This part joins a wheel's gear motor to its bearing cap, so that both slide into the housing as one unit. The datum is the motor's face, z = 0, on the motor's axis.

The motor has a pilot 25 mm across and 2 mm high, and four M4 threads, 9 mm deep, on a 35 mm circle at 0, 90, 180 and 270 degrees. The cap's flange, 64 mm across, seats on the part's outer side. Inside the flange is a recess 44 mm across and 5 mm deep. Four M4 screws on a 54 mm circle, at 45 degrees to the motor's threads, run through cap and part into the housing. The housing's shoulder is level with the motor's face; its bore is 64.8 mm in front of the shoulder and 43.4 behind.

The motor's torque peaks at 7 N m. The wheel's weight goes through the cap. Four are needed a year.

Everything here lies flat between two faces, so a laser-cut disc does the job: aluminium 6061-T6, 3 mm thick and 64 mm across like the cap's flange, which leaves 0.4 mm all round in the housing.

The central hole is 25.2 mm and centres the motor on its pilot. At 3 mm the plate is thicker than the pilot is high, so the pilot doesn't stand out towards the cap. An M4 × 10 screw still reaches 7 mm into the gearbox and doesn't bottom at 9. Its head, 4 mm high, fits into the cap's recess.

Two sets of four 4.5 mm holes lie 45 degrees apart, so the motor's screws and the cap's don't meet. At 7 N m each motor screw takes 7 / (4 × 0.0175) = 100 N sideways, and each cap screw 65 N. The clamped faces carry that by friction.

The model, in CadQuery:

```python
"""Motor plate."""

import cadquery as cq

CLEAR = {3: 3.4, 4: 4.5, 5: 5.5, 6: 6.6, 8: 9.0}
MOTOR_PILOT = 25
MOTOR_PCD = 35
CAP_D, CAP_PCD, PLATE_T = 64, 54, 3


result = (
    cq.Workplane("XY")
    .circle(CAP_D / 2)
    .circle(MOTOR_PILOT / 2 + 0.1)
    .polarArray(MOTOR_PCD / 2, 0, 360, 4)
    .circle(CLEAR[4] / 2)
    .polarArray(CAP_PCD / 2, 45, 360, 4)
    .circle(CLEAR[4] / 2)
    .extrude(PLATE_T)
)
```
